- Closes the rear of a motor housing and holds the rear bearing.
- Datum: housing's rear rim, Z forward; X and Y from the shaft.
- Housing: recess 34.5 mm across, ending at Z 2 on a step of 33.6 mm bore. Notches 7 mm wide cut the rim at 45° and 225°. Lips at 135° and 315° are pressed over the plate at Z 1.
- Bearing: 8.25 mm across, Z -2 to 1.5. The 3.17 mm shaft ends at Z -3.3.
- An insulating carrier lies against the front face. Passing through: its sleeves, 2.9 by 6.2 mm (long side on Y), at X ±13.9; its 2 mm pegs at Y ±12; capacitor wires, 0.6 mm, soldered at (9.7, 10) and (-9.7, -10).
- Assembly pins reach the brush gear at radius 9 mm, 135° and 315°.
- Load: 100 N rearwards on the bearing.
- Damp air; 200,000 a year.

The bearing has to stay true under 100 N in a warm motor, where a plastic cap would creep. The plate is 1 mm mild steel, DC01. Its boss is drawn in stages, then the blank is trimmed, pierced and zinc plated, which also takes solder.

The disc is 34.4 mm across, 0.1 mm under the recess, and rests on the step all round. Two 6.9 mm ears enter the notches and keep it from turning.

The boss is 10.2 mm across outside, with an 8.2 mm bore that grips the bearing by 0.05 mm. Its lip, with a 6 mm hole, stops the bearing at Z -2.

The sleeve and peg openings are 0.3 mm over what passes through them. Two 4 mm holes admit the assembly pins and afterwards serve as vents. They lie on the line between the lips, where bending matters: 50 N × 8 mm over the 18.7 mm of sheet left there gives about 130 MPa.

The model, in FreeCAD:

```python
"""End plate."""

import math

import FreeCAD as App
import Part
from FreeCAD import Vector

PLAY = 0.1
MOULD_PLAY = 0.3
CAN_D = 35.6
CAN_R = CAN_D / 2
BOSS_R = 1.2
RIM_T = 0.55  # a step in the rim seats the end plate all round
RIM_R = CAN_R - RIM_T
NOTCH_AT, NOTCH_W = 45, 7  # two notches in the rim key the end plate
PLATE_T, PLATE_Z, PLATE_D = 1, 1, 2 * RIM_R - PLAY
REAR_BOSS_D, REAR_BOSS_H, REAR_HOLE = 10.2, 4, 6
CAP_Z = PLATE_Z + PLATE_T
CAP_VENT_R, CAP_VENT_D, CAP_VENT_AT = 9, 4, 135  # each vent lets a pin in behind a slack brush leaf
POST_X = 10.2
PEG_R = 12
PEG_D = 2
SLEEVE_W = 2.9
SLEEVE_L = 6.2
LUG_T = 0.8
LUG_X = 13.5
LUG_MID = LUG_X + LUG_T / 2
EARTH_Y = 10
EARTH_HOLE = 1
DISC_X = POST_X - 0.5

Z_AXIS = Vector(0, 0, 1)


def bend(centre, radius, start, end):
    """Start, middle and end of an arc in the XZ plane."""
    angles = [math.radians(a) for a in (start, (start + end) / 2, end)]
    return [centre + Vector(math.cos(a), 0, math.sin(a)) * radius for a in angles]


def plate_form():
    """The round plate and its hollow rear boss, of one thickness throughout."""
    boss, end = REAR_BOSS_D / 2, PLATE_Z - REAR_BOSS_H
    inner_r, root_r = BOSS_R - PLATE_T, 0.4
    bend_r = root_r + PLATE_T
    corner = Vector(boss - BOSS_R, 0, end + BOSS_R)
    root = Vector(boss + root_r, 0, PLATE_Z - root_r)
    # single points and arcs, joined by straight lines
    runs = [
        [Vector(REAR_HOLE / 2, 0, end)],
        bend(corner, BOSS_R, -90, 0),
        bend(root, root_r, 180, 90),
        [Vector(PLATE_D / 2, 0, PLATE_Z)],
        [Vector(PLATE_D / 2, 0, CAP_Z)],
        bend(root, bend_r, 90, 180),
        bend(corner, inner_r, 0, -90),
        [Vector(REAR_HOLE / 2, 0, end + PLATE_T)],
    ]
    edges = []
    for run, following in zip(runs, runs[1:] + runs[:1]):
        if len(run) == 3:
            edges.append(Part.Arc(*run).toShape())
        edges.append(Part.LineSegment(run[-1], following[0]).toShape())
    return Part.Face(Part.Wire(edges)).revolve(Vector(0, 0, 0), Z_AXIS, 360)


def plate_openings():
    width, length = SLEEVE_W + MOULD_PLAY, SLEEVE_L + MOULD_PLAY
    openings = []
    for x in (LUG_MID, -LUG_MID):
        slot = Part.makeBox(width, length, CAP_Z, Vector(x - width / 2, -length / 2, 0))
        upright = [
            e for e in slot.Edges
            if abs(e.Vertexes[0].Point.z - e.Vertexes[1].Point.z) > CAP_Z / 2
        ]
        openings.append(slot.makeFillet(0.9, upright))
    for radius, at, diameter in (
        (PEG_R, 90, PEG_D + MOULD_PLAY),
        (CAP_VENT_R, CAP_VENT_AT, CAP_VENT_D),
    ):
        for angle in (math.radians(at), math.radians(at + 180)):
            centre = Vector(radius * math.cos(angle), radius * math.sin(angle), 0)
            openings.append(Part.makeCylinder(diameter / 2, CAP_Z, centre))
    for x, y in ((DISC_X, EARTH_Y), (-DISC_X, -EARTH_Y)):
        openings.append(Part.makeCylinder(EARTH_HOLE / 2, CAP_Z, Vector(x, y, 0)))
    return openings


# two ears
face = Vector(0, 0, PLATE_Z)
ear_w = NOTCH_W - PLAY
bar = Part.makeBox(CAN_D, ear_w, PLATE_T, Vector(-CAN_D / 2, -ear_w / 2, PLATE_Z))
ring = Part.makeCylinder(CAN_R - PLAY, PLATE_T, face).cut(
    Part.makeCylinder(REAR_BOSS_D, PLATE_T, face)
)
ears = bar.rotated(Vector(0, 0, 0), Z_AXIS, NOTCH_AT).common(ring)

# turned so that the seam of the rim lies within an ear
plate = plate_form().rotated(Vector(0, 0, 0), Z_AXIS, NOTCH_AT)
plate = plate.fuse(ears).removeSplitter().cut(plate_openings()).removeSplitter()

result = plate
Part.show(result)
```
